The plunger of a hand-held meat press slides in this part, which also ties the finger grip to the frame. Heights are from the frame bridge's underside, on the plunger's axis.

- Plunger rod: 10 mm h9 bar. At full stroke the disc on its end is 45 mm below the datum. Play in this part may move the disc sideways by 0.45 mm at most, with any bar in tolerance.
- The rod has a 0.4 mm weld fillet at its foot, which comes up to height 0 at rest.
- Bridge: 2.5 mm thick, 12.6 mm hole, underside at 0.
- Finger plate: 2 mm thick, 12.6 mm hole. Its underside must be at least 28 mm above the bridge, its top no higher than 40 mm.
- A coil spring, 10.5 mm inside and 12.5 mm outside, stands on the upper end.
- Axial load 200 N.
- Washed in a dishwasher; 50,000 needed yearly.

Sideways movement of the disc decides the length. With a 10.2 mm bore and 35 mm of tube, 34.2 mm of bore remains between the chamfers, and the disc moves 0.1 + 0.2 × 45.6/34.2 = 0.37 mm, or 0.43 mm with the thinnest h9 bar. This also leaves 30.5 mm for the fingers.

I turn it from 14 × 2 mm drawn 304 tube. The seats are 12.5 mm, and two lips stay at the stock's 14 mm. One lip rests on the bridge and the other carries the finger plate, so both sit square and the tube ends flush with each. The lips have a 0.2 mm land and a 45° back, small enough to melt into the weld beads.

Welding pulls the bore, so it is reamed afterwards, from the stock's 10 mm. The lower mouth has a 0.6 mm chamfer to clear the rod's fillet; the upper has only 0.2 mm, which keeps a seat for the spring. The wall carries 200 N at about 5 MPa.

The part in FreeCAD (millimetres):

```python
"""Guide tube."""

import FreeCAD as App
import Part
from FreeCAD import Vector

BRIDGE_T = 2.5
ROD_D = 10  # bright bar h9, left as drawn
ROD_PLAY = 0.2  # in the bore, so that the rod stays stock bar
GUIDE_D = 12.5
GUIDE_L = 35
GUIDE_BORE = ROD_D + ROD_PLAY  # reamed after welding
GUIDE_MOUTH = 0.2  # upper chamfer
GUIDE_RELIEF = 0.6  # lower chamfer: leads the rod in, and clears the seal weld at its foot
LIP_D = 14  # two lips: shoulders that set bridge and wings square and apart, then melt into the weld beads
LIP_LAND = 0.2
LIP_H = LIP_LAND + (LIP_D - GUIDE_D) / 2
WING_T = 2

bore_r = GUIDE_BORE / 2
guide_r = GUIDE_D / 2
lip_r = LIP_D / 2
upper_seat = GUIDE_L - WING_T  # the upper lip lies under the wings' hub

profile = [
    (bore_r + GUIDE_RELIEF, 0),
    (bore_r, GUIDE_RELIEF),
    (bore_r, GUIDE_L - GUIDE_MOUTH),
    (bore_r + GUIDE_MOUTH, GUIDE_L),
    (guide_r, GUIDE_L),
    (guide_r, upper_seat),
    (lip_r, upper_seat),
    (lip_r, upper_seat - LIP_LAND),
    (guide_r, upper_seat - LIP_H),
    (guide_r, BRIDGE_T + LIP_H),
    (lip_r, BRIDGE_T + LIP_LAND),
    (lip_r, BRIDGE_T),
    (guide_r, BRIDGE_T),
    (guide_r, 0),
]
points = [Vector(r, 0, z) for r, z in profile]
section = Part.Face(Part.makePolygon(points + points[:1]))
tube = section.revolve(Vector(0, 0, 0), Vector(0, 0, 1), 360)

result = tube
Part.show(result)
```
